- Closes a hand hole in the side of a robot's elbow housing.
- Datum: the centre of the hole, on a milled flat face.
- The hole is 46 mm wide and 84 mm high.
- The flat face round it is 82 × 122 mm.
- Four M6 threads stand at the corners of a 62 × 100 mm rectangle.
- The room behind is dry; bearings and reducer there have their own seals. Carton dust must stay out.
- Someone may lean on it: allow 300 N in the middle.
- It comes off for inspection with a hand tool.
- 1,500 a year.

With a dry room behind and a milled face in front, a plain flat plate is enough. I laser-cut it from 3 mm mild steel, with no second operation before paint.

At 78 × 118 mm it stays 2 mm inside the edge of the face and overlaps the hole by 16 mm at the sides and 17 mm at the ends. The corners have an 8 mm radius. Four 6.6 mm holes match the M6 threads, 8 mm from the sides and 9 mm from the ends.

For the 300 N I treat the plate as a strip across the 46 mm width: 300 × 46 / 4 = 3,450 N·mm on 84 × 3² / 6 = 126 mm³, or 27 MPa.

CAD program (CadQuery, mm):

```python
"""Barrel cover."""

import cadquery as cq

CLEARANCE = {4: 4.5, 5: 5.5, 6: 6.6, 8: 9, 10: 11, 12: 13.5, 16: 17.5, 20: 22}

width, height, corner_radius = 78, 118, 8
thickness = 3

result = (
    cq.Workplane("XY")
    .rect(width, height)
    .extrude(thickness)
    .edges("|Z")
    .fillet(corner_radius)
    .faces(">Z")
    .workplane(origin=(0, 0, thickness))
    .rarray(62, 100, 2, 2)
    .hole(CLEARANCE[6])
)
```
